Elbow and wrist of a rover's arm each turn on two ball bearings, one in each of a link's two side plates. Something has to hold the bearings apart.

- The bearings are 12 x 24 x 6 mm, with inner rings 15.8 mm across. Their facing sides are 54 mm apart.
- A 12 mm pin runs through both, and a screw in it clamps the stack with up to 9 kN.
- The piece turns with the pin and the inner rings. It must not touch the outer rings or the seals.
- It lies in the open between the plates and should be light.
- Two are needed each year, one for each joint.

A tube 54 mm long over the pin passes the clamping force from one inner ring to the other. Its bore is 12.2 mm, so it slides on freely.

The ends may be at most 15.8 mm across, but a tube that thin would have a wall of under 2 mm along its whole length. I take 20 mm bar instead and chamfer both ends by 2.2 mm, down to 15.6 mm. Only the end faces are then narrow, and they stay clear of the seals.

Each end face has 74 mm², but the inner rings' bores are chamfered by 0.3 mm, so only 66 mm² bear, and 9 kN give 135 MPa. That is about half the yield of 6061-T6, so aluminium is enough and steel would only add weight. The sleeve is cut from bright bar, drilled, faced square to length and chamfered, with no other turning, and painted black. The end faces stay bare, since paint there would creep under the clamping force and let the screw slacken.

The model, in FreeCAD:

```python
"""Joint sleeve."""

import FreeCAD as App
import Part
from FreeCAD import Vector

INNER_GAP = 54
PIN_D = 12
SLEEVE_D = 20

length = INNER_GAP
bore_r = PIN_D / 2 + 0.1
outer_r = SLEEVE_D / 2
chamfer = 2.2

# its ends bear on the inner rings only
section = Part.makePolygon([
    Vector(bore_r, 0, 0),
    Vector(outer_r - chamfer, 0, 0),
    Vector(outer_r, 0, chamfer),
    Vector(outer_r, 0, length - chamfer),
    Vector(outer_r - chamfer, 0, length),
    Vector(bore_r, 0, length),
    Vector(bore_r, 0, 0),
])
sleeve = Part.Face(section).revolve(Vector(0, 0, 0), Vector(0, 0, 1), 360)

result = sleeve
Part.show(result)
```
